This is the outer strip above the side doors of a floor-standing machine, on its right side. It closes the gap between doors and roof.

Datum: the front corner cover's edge, the outer side plane and the top plane.

- The rear corner cover's edge is at 1377 mm.
- Behind it runs a 40 mm frame rail, its face 25 mm in from the side plane. M4 screws come outward through that rail at 65, 685 and 1305 mm, 21.9 mm below the top.
- The roof sheet lies flush with the top plane and ends 26 mm in from the side.
- Door tops are 98 mm below the top plane.
- An upright strip between the doors, from 760 to 857 mm, joins it from below, its top edge 95 mm down. The two faces must run on as one flat surface.

No screws may show. It carries only itself and the strip. Painted indoors; 40 a year.

A folded section in 1.9 mm DC01 gives a flat face with stiff edges. The face is 95 mm high, which leaves 3 mm above the doors, and 1373 mm long, with 2 mm at each end.

The top flange runs 25 mm inward, flush with the roof and 1 mm short of it. It then turns down in a 28 mm lip that lies against the frame rail. The three M4 threads are in this lip, so the screws come from inside and the face stays clean.

The lower edge also turns in by 25 mm to stiffen it, except where the upright strip joins. There the flange is left off over the strip's 97 mm and the face runs down flat, ready for a butt weld dressed flush. Relief slots 1.9 mm wide and 5 mm high at both ends of that stretch let the flange bend without tearing the face.

CAD program (OpenSCAD, mm):

```openscad
// Right header.
// x runs to the right from the machine's middle, y to the rear from its front, z up from the floor.
// The front corner cover's edge is at y = 455, the outer side plane at x = 820, the top plane at z = 2100.

$fn = 96;

HALF = 820;
TOP = 2100;
SHEET = 1.9;
PAN = 25;
DOOR_GAP = 4;
HEADER = 2005;
COVER_Y = 457;
MULLION_Y = [1213, 1314];
REAR_Y = 1830;
HEADER_SCREWS = [520, 1140, 1760];
TUBE = 40;
FRAME_X = HALF - PAN;
RAIL_TOP = TOP - SHEET;
LIP = 28;
RELIEF = 5;
eps = 0.01;

mullion = [MULLION_Y[0] + DOOR_GAP / 2, MULLION_Y[1] - DOOR_GAP / 2];

// The rectangle between the centres of the bends.
module bend_centres() {
    translate([FRAME_X + 2 * SHEET, HEADER + 2 * SHEET])
        square([PAN - 4 * SHEET, TOP - HEADER - 4 * SHEET]);
}

// The section of sheet, bent with an inside radius of one thickness.
module section() {
    difference() {
        offset(r = 2 * SHEET) bend_centres();
        offset(r = SHEET) bend_centres();
        // open below the lip
        translate([FRAME_X - 1, HEADER - 1])
            square([2 * SHEET + 1, TOP - LIP - HEADER + 1]);
    }
    // free end of the bottom flange
    translate([FRAME_X, HEADER])
        square([3 * SHEET, SHEET]);
}

module fold() {
    translate([0, REAR_Y, 0])
        rotate([90, 0, 0])
            linear_extrude(REAR_Y - COVER_Y)
                section();
}

// Its face runs on flat into the mullion; the weld is dressed flush.
module right_header() {
    difference() {
        fold();

        // gap in the flange for the mullion, with a bend relief at each end
        translate([FRAME_X - 1, mullion[0] - SHEET, HEADER - 1])
            cube([PAN + 2, mullion[1] - mullion[0] + 2 * SHEET, RELIEF + 1]);

        // tapped M4
        for (y = HEADER_SCREWS)
            translate([FRAME_X - eps, y, RAIL_TOP - TUBE / 2])
                rotate([0, 90, 0])
                    cylinder(d = 4, h = SHEET + 2 * eps);
    }

    // flat face at the mullion
    translate([HALF - SHEET, mullion[0], HEADER])
        cube([SHEET, mullion[1] - mullion[0], RELIEF + 1]);
}

right_header();
```
